Square rings of steel tube tie together the four diagonal beams of a robot's floor stand. Each tube needs an end by which it joins a beam and comes off again for transport.

- Datum: where the centre lines of tube and beam cross; x runs outward along the beam.
- Beam: 60 mm wide, 160 mm deep, 6 mm wall; it may be drilled.
- Tube: 60 mm wide, 140 mm deep, 4 mm wall, mild steel. It meets the beam's side at 45 degrees and leans toward negative x as it leaves the beam.
- A second tube meets the beam's other side as a mirror image.
- Load: up to 3 kN along the tube, push or pull.
- Fitted on site with hand tools, in dust and splash water.
- 1440 a year.

Two tubes meet at each crossing, so one pair of bolts can go right through the beam and clamp both ends. That asks for a flat plate welded to each mitred tube end.

The plate is laser-cut S235, 144 x 150 x 8 mm. The tube's slanted end covers 85 x 140 mm of it, from x = -80 to 4, which leaves 5 mm above and below and about 9 mm at the inner edge for the weld.

Both holes are on the outward side, at x = 32 and 45 mm above and below the middle. There the tube leans away, so a key or spanner gets in; on the other side it would lean over the screws. They are 13.5 mm for M12.

A 3 kN pull has 2.1 kN square to the plate, 70 mm inward of the bolts. The outer edge, 23 mm beyond them, then bears on the beam, so the two bolts take 2.1 × 93 / 23 = 8.5 kN together. The plate bends most across the holes: 2.1 kN × 70 mm / 1310 mm³ = 112 MPa, which S235 bears.

The beam is hollow, so the bolts must not be tightened as hard as M12 usually is. 80 Nm would put about 33 kN in each, 30 mm from the plate's upper or lower edge. Even if the plate and the beam's wall shared that over the plate's full width, with 1536 + 864 = 2400 mm³, it would be 33 kN × 30 mm / 2400 mm³ = 410 MPa, and both would bow inward. Tighten them to 20 Nm, with thread locker: that gives about 8 kN in each, and the pull asks for only 4.3 kN of each. The beam's wall alone, even in S235, gives way round a bolt only at about π × 235 MPa × (6 mm)² = 27 kN.

CAD program (build123d, mm):

```python
"""Ring end plate. x runs outward along the beam and y up; z = 0 is the face that lies on the beam's side, 30 from the datum."""

import math
from build123d import *

Z = Vector(0, 0, 1)


def polar(r, angle, about=(0, 0)):
    return about[0] + r * math.cos(math.radians(angle)), about[1] + r * math.sin(math.radians(angle))


def corners(x, y):
    return [(x, y), (-x, y), (-x, -y), (x, -y)]


CLEARANCE = {3: 3.4, 4: 4.5, 5: 5.5, 6: 6.6, 8: 9, 10: 11, 12: 13.5, 16: 17.5, 20: 22, 24: 25}  # ISO 273
END_PLATE, END_PLATE_IN, RING_BOLTS_AT = (144, 150, 8), 17, [(32, 45), (32, -45)]  # from where the ring's and the beam's middles cross


def belt(circles, grow=0):
    """The face inside a belt laid round circles (x, y, r), which are listed anticlockwise."""
    circles = [(x, y, r + grow) for x, y, r in circles]
    if len(circles) == 1:
        return Face(Wire.make_circle(circles[0][2], Plane((*circles[0][:2], 0))))
    pairs = list(zip(circles, circles[1:] + circles[:1]))
    outward = [math.degrees(math.atan2(b[1] - a[1], b[0] - a[0]) - math.acos((a[2] - b[2]) / math.dist(a[:2], b[:2]))) for a, b in pairs]
    edges = []
    for (a, b), before, after in zip(pairs, outward[-1:] + outward, outward):
        edges.append(Edge.make_three_point_arc(*(polar(a[2], t, a) for t in (before, before + (after - before) % 360 / 2, after))))
        edges.append(Edge.make_line(polar(a[2], after, a), polar(b[2], after, b)))
    return Face(Wire(edges))


def oblong(w, h, r, at=(0, 0)):
    """The corner circles of a rounded rectangle."""
    return [(at[0] + x, at[1] + y, r) for x, y in corners(w / 2 - r, h / 2 - r)]


def plate(circles, thickness):
    extrude(belt(circles), thickness, Z)


def cut_out(at, d):
    with Locations(*at):
        Cylinder(d / 2, 60, mode=Mode.SUBTRACT)


with BuildPart() as end:
    plate(oblong(*END_PLATE[:2], 6, (-END_PLATE_IN, 0)), END_PLATE[2])
    cut_out(RING_BOLTS_AT, CLEARANCE[12])

result = end.part
```
